- Closes the front of a cast bearing head and keeps the front bearing in its seat.
- Datum: the head's milled front face, on the shaft's axis.
- Head: flat face 112 mm across; four M5 threads at ±33, ±33 mm.
- Bearing: outer ring 68 mm, sunk 2 mm below the face. Its seal starts inside 61 mm and must not be touched.
- Shaft: 48 mm where it passes through, swinging 90° to and fro.
- In front: a crank's hub turns 12 mm from the head's face.
- Thrust: about 75 N outwards each time the carriage on the beam stops at its outer end.
- 300 a year; oily air; seen from the front.

With only 12 mm between head and hub, the cover is a plain disc of 8 mm, which leaves 4 mm of air. It is turned from 6061, with spigot and bore cut in one chucking.

The spigot is 67.9 mm across, so it centres itself in the bearing's own seat. It is 1.9 mm long against a recess of 2 mm. The flange therefore seats on the head, and the bearing keeps 0.1 mm of end play and isn't squeezed. The spigot's inside is opened to 61 mm, so that it presses on the outer ring alone.

The bore of 50 mm clears the shaft by 1 mm all round. Four M5 screws carry 75 N with ease; their heads are sunk 5 mm and lie flush, out of the crank's way. At 108 mm the disc stays inside the head's flat. It is powder coated, with the fits masked.

The part in CadQuery (millimetres):

```python
"""Front cover."""

import cadquery as cq

SIDES = (-1, 1)
CLEARANCE = {3: 3.4, 4: 4.5, 5: 5.5, 6: 6.6, 8: 9, 10: 11}
COUNTERBORE = {4: 7.5, 5: 9.5, 6: 11, 8: 14.5}
PLAY = 0.05  # comes off shafts and spigots that slide or run
FRONT_BEARING = (40, 68, 15)
COVER_D = 108
COVER_T = 8
COVER_SCREWS = [(sx * 33, sz * 33) for sx in SIDES for sz in SIDES]


def turned(profile):
    """Revolves a profile of (diameter, z) about z."""
    return cq.Workplane("XZ").polyline([(d / 2, z) for d, z in profile]).close().revolve(360, (0, 0, 0), (0, 1, 0))


# its spigot holds the front bearing's outer ring
cover = (
    turned([(50, 0), (61, 0), (61, -1.9), (FRONT_BEARING[1] - 1, -1.9), (FRONT_BEARING[1] - 2 * PLAY, -1.4), (FRONT_BEARING[1] - 2 * PLAY, 0), (COVER_D, 0),
            (COVER_D, COVER_T - 1), (COVER_D - 2, COVER_T), (50, COVER_T)])
    .faces(">Z").workplane(origin=(0, 0, COVER_T))
    .pushPoints(COVER_SCREWS)
    .cboreHole(CLEARANCE[5], COUNTERBORE[5], 5)
)

result = cover
```
